Each finger of a robot hand swivels and also bends at its root, and this piece links the two motions. Datum: the face of the swivel's output, a 15 mm disc that looks down, with two M2 threads 8.4 mm apart, across the finger. The palm's underside is 1.5 mm below that face, with a 16 mm hole round the disc. Two M2 cap heads, 3.8 mm wide, hold the swivel's actuator and stand 2 mm out of that underside. With the finger straight ahead they lie 19 mm behind the swivel's axis, 6 mm to each side. The finger swivels up to 100° from there.

The root axis runs across the finger, 34 mm ahead and 17 below. An actuator sits on it with a 15 mm disc at each end, 25 mm over both, and two M2 threads 8.4 apart in each disc. On the side toward the swivel, the actuator's case sweeps a radius of 14 mm about that axis as the finger bends from -5° to 100°. It gives 1.2 N m at most, to a fingertip 116 mm away. 180 a year, indoors.

Small, stiff and full of M2 holes on two axes: I mill it from a block of 6061 and anodise it black.

It is a fork hung from a plate. A 14 mm hub, 2 mm high, reaches up into the palm's hole, so the 3 mm plate turns 0.5 mm below the palm. The plate narrows toward the rear: swivelled by 100°, it passes the nearer screw head with 1.2 mm to spare. Two cheeks, each 2.5 mm thick and 8.5 mm in radius, cover the actuator's discs.

The room between the cheeks is 25.12 mm. The actuator seats on one cheek and has 0.12 mm at the other, which its screws spring in. An exact fit would jam or need hand work.

The plate ends about 20 mm ahead of the swivel. Its lower front edge then stays 18 mm from the root axis, clear of the turning case. The weakest section is the bare plate just ahead of the hub, 26 × 3 mm. The fingertip's 10.3 N, 143 mm away, makes 1.5 N m there, or about 38 MPa, far below what 6061-T6 bears.

The model, in build123d:

```python
"""Knuckle."""

from build123d import *

CLEAR = {2: 2.4, 2.5: 2.9, 3: 3.4, 4: 4.5, 5: 5.5, 6: 6.6, 8: 9, 10: 11}  # ISO 273 clearance holes
CUT = Mode.SUBTRACT
ADD = Mode.ADD
UP = (Align.CENTER, Align.CENTER, Align.MIN)
FLIP = Rot(180, 0, 0)


def raised(places, by):
    return [p * Pos(0, 0, by) for p in places]


def disc(d, z0, z1, mode=ADD, at=(Location(),)):
    with Locations(*raised(at, min(z0, z1))):
        Cylinder(d / 2, abs(z1 - z0), align=UP, mode=mode)


def block(x0, x1, y0, y1, z0, z1, r=0, mode=ADD):
    """A box between limits, its upright edges rounded by r."""
    with BuildSketch(Plane.XY.offset(min(z0, z1)), mode=Mode.PRIVATE) as plan:
        with Locations(((x0 + x1) / 2, (y0 + y1) / 2)):
            RectangleRounded(abs(x1 - x0), abs(y1 - y0), r) if r else Rectangle(abs(x1 - x0), abs(y1 - y0))
    extrude(plan.sketch, amount=abs(z1 - z0), mode=mode)


def holes(places, d, depth):
    """Plain or tapped holes, down from each place."""
    disc(d, -depth, 0, CUT, places)


SERVO_H = 22
HORN = 1.5
HORN_D = 15
HORN_SCREWS = 4.2
KNUCKLE = 34
KNUCKLE_DROP = 17
CHEEK = 2.5
CHEEK_R = 8.5
SIDE_ROOM = 0.12  # an actuator seats on one cheek and has this room at the other, which its screws spring in
FORK = SERVO_H / 2 + HORN + SIDE_ROOM / 2  # half the room between a fork's cheeks


def horn_screws(side):
    return [Pos(0, y * HORN_SCREWS, side * (SERVO_H / 2 + HORN)) * (FLIP if side < 0 else Location()) for y in (-1, 1)]


ACROSS = Rot(-90, 0, 0)  # an actuator's axis along Y
KNUCKLE_AXIS = Pos(KNUCKLE, 0, -KNUCKLE_DROP)
KNUCKLE_HUB, KNUCKLE_T = 2, 3


def fork_screws():
    return raised([ACROSS * p for side in (-1, 1) for p in horn_screws(side)], CHEEK + SIDE_ROOM / 2)


half, low = FORK + CHEEK, -KNUCKLE_HUB - KNUCKLE_T
with BuildPart() as knuckle:
    with BuildSketch(Plane.XZ):
        Polygon((11, -KNUCKLE_HUB), (11, -12), (KNUCKLE - 4.5, -KNUCKLE_DROP - 7), (KNUCKLE + 3, -KNUCKLE_DROP + 7.5), (23, -KNUCKLE_HUB), align=None)
        with Locations((KNUCKLE, -KNUCKLE_DROP)):
            Circle(CHEEK_R)
        make_hull()
    extrude(amount=half, both=True)
    block(0, 60, -FORK, FORK, -40, low, mode=CUT)
    block(20, 60, -FORK, FORK, -40, 0, 4.5, CUT)
    with BuildSketch(Plane.XY.offset(low)):
        Circle(9)
        Polygon((-4, -8), (11, -half), (11, half), (-4, 8), align=None)
    extrude(amount=KNUCKLE_T)
    disc(HORN_D - 1, low, 0)
    holes([Pos(0, y * HORN_SCREWS, 0) for y in (-1, 1)], CLEAR[2], -low)
    holes([KNUCKLE_AXIS * p for p in fork_screws()], CLEAR[2], CHEEK)

result = knuckle.part
```
